- End wall of a light toy crate that a child puts together from six soft 3 mm panels.
- Datum: the wall's centre.
- Lid and floor: outer faces 42 mm apart. Each has two notches in its edge, 9.2 mm wide and 3 mm deep, at 8 mm left and right.
- Side walls: outer faces 43 mm apart. Each has two fingers, 9 mm wide, at 7.5 mm up and down, which must lie flush in this wall.
- Rubber bands, 1.4 × 1.5 mm, run over the lid and the floor from this wall to the opposite one, at 8 mm left and right. They need something to hook on.
- The whole crate should weigh about 8 g; jaws squeeze it lightly.
- 40,000 a year.

The crate must be light and is only squeezed lightly, so the wall is 3 mm EVA foam. At this number a steel-rule die pays, which stamps a whole outline in one stroke.

The body is 43 mm wide and 36 mm high, and fits between lid and floor. Two fingers at top and bottom, 9 mm wide, reach the full 42 mm through the notches there. On the left and right edges four notches, 9.2 mm wide and 3 mm deep, take the side walls' fingers.

Each finger goes on as a lug: a neck 4 mm wide and 3 mm high, then a head of 7 × 3 mm. The band lies round the neck under the head, which overhangs by 1.5 mm on each side, the band's own thickness. The bands thus hold down lid and floor without glue. The heads' corners are rounded to 1 mm.

The gap under each head is as high as the neck, 3 mm, because a rule die needs that much between its blades. A neck only as high as the band, 1.4 mm, would fall short by 1.6 mm. Lid and floor can thus shift outward by 1.6 mm at most before the heads stop the bands, and the fingers still stand 1.4 mm deep in their notches.

The part in build123d (millimetres):

```python
"""Crate end."""

from build123d import *

FOAM_T = 3
PLAY = 0.2  # a slot is so much larger than its tab
NECK_H = 3  # a rule die needs 3 between its blades
CRATE_W = 43
CRATE_H = 42
FINGER_W, LUG_NECK, LUG_HEAD = 9, 4, (7, 3)
LUG_Y = 8
LUG_Z = 7.5
length = CRATE_W
width = CRATE_H
lug = LUG_Y
notch = LUG_Z

with BuildPart() as part:
    with BuildSketch():
        Rectangle(length, width - 2 * FOAM_T)
        with GridLocations(2 * lug, 0, 2, 1):
            Rectangle(FINGER_W, width)
            Rectangle(LUG_NECK, width + 2 * NECK_H)
        with GridLocations(2 * lug, width + 2 * NECK_H + LUG_HEAD[1], 2, 2):
            RectangleRounded(*LUG_HEAD, 1)
        with GridLocations(length, 2 * notch, 2, 2):
            Rectangle(2 * FOAM_T, FINGER_W + PLAY, mode=Mode.SUBTRACT)
    extrude(amount=FOAM_T / 2, both=True)

result = part.part
```
